A toy robot's tail is an upright 2 mm rod. One connector at its foot carries a small cross axle; an identical one at its head acts as a stop and as a knob for turning the tail straight. That makes 200,000 a year.

At the foot, zero is the cross axle's centre. The axle is a 2 mm steel rod that turns freely, at up to about 730 rpm. The upright rod's end stands 2.3 mm above zero. The wheels' hubs, 5 mm across, face each other at ±2.8 mm, and their rims, 26 mm over the tyres, begin at ±3.5 mm. Side play of about 0.6 mm in all is wanted.

At the head, the connector rests on a steel sheet with a 2.2 mm hole, and the rod's end stands 5.2 mm above that sheet.

A fingertip may push the cross axle with 5 N, from behind or from the side. Assembly is by hand and the bearing runs dry.

One moulding must grip a rod and be a bearing. HDPE suits both, as it slides on steel and gives without splitting.

The cross tube is 5 mm in diameter and 5 mm wide, which leaves 0.3 mm to each hub. Its 2.2 mm bore lets the axle turn, with a lead-in at both ends.

The stem reaches 7.5 mm from the axle's centre. Its socket is 5.2 mm deep, so the rod stops on the floor 2.3 mm above zero, and at the head the stem's end lands on the steel sheet. The socket's last 3.3 mm is 1.94 mm and grips; a 2.03 mm guide precedes it.

A 5 N push makes 5 × 7.5 = 38 N·mm at the stem's mouth. The stem is 4.9 mm across at its root, leaving about 1.3 mm of wall or more round the guide, and it passes between the wheel rims with about 1 mm to spare.

CAD program (build123d, mm):

```python
"""T connector. The cross tube along X is a bearing; the stem along Z is pushed on a rod."""

from build123d import *

PUSH_D = 1.94  # grips a rod
GUIDE_D = 2.03  # a hub slides on this part of its bore, which keeps it square
TEE_GRIP = 3.3
RUN_D = 2.2  # lets a rod turn
LEAD_IN = 0.3
DRAFT = 1
TEE_D, TEE_W, TEE_STEM, TEE_STEM_D = 5, 5, 7.5, 4.9
TEE_SOCKET = 5.2


def bore(d, z0, z1, mouths=(True, True)):
    """A bore along Z with a lead-in at each open mouth, to be subtracted."""
    low, high = (LEAD_IN * mouth for mouth in mouths)
    corners = [(0, z0), (d / 2 + low, z0), (d / 2, z0 + low), (d / 2, z1 - high), (d / 2 + high, z1), (0, z1)]
    with BuildPart() as tool:
        with BuildSketch(Plane.XZ):
            Polygon(*dict.fromkeys(corners), align=None)
        revolve(axis=Axis.Z)
    return tool.part


def push_bore(grip, mouth, end, lead_in=LEAD_IN):
    """A hub's bore along Z, to be subtracted: a lead-in, a guide, and at the far end a short length that grips."""
    way = 1 if end > mouth else -1
    tight = end - way * grip
    with BuildPart() as tool:
        with BuildSketch(Plane.XZ):
            entry = [(0, mouth), (GUIDE_D / 2 + lead_in, mouth), (GUIDE_D / 2, mouth + way * lead_in), (GUIDE_D / 2, tight - way * LEAD_IN)]
            Polygon(*entry, (PUSH_D / 2, tight), (PUSH_D / 2, end), (0, end), align=None)
        revolve(axis=Axis.Z)
    return tool.part


with BuildPart() as tee:
    with BuildSketch(Plane.YZ):
        Circle(TEE_D / 2)
    extrude(amount=TEE_W / 2, both=True)
    with BuildSketch():
        Circle(TEE_STEM_D / 2)
    extrude(amount=TEE_STEM, taper=DRAFT)
    add(push_bore(TEE_GRIP, TEE_STEM, TEE_STEM - TEE_SOCKET), mode=Mode.SUBTRACT)
    add(bore(RUN_D, -TEE_W / 2, TEE_W / 2), rotation=(0, 90, 0), mode=Mode.SUBTRACT)

result = tee.part
```
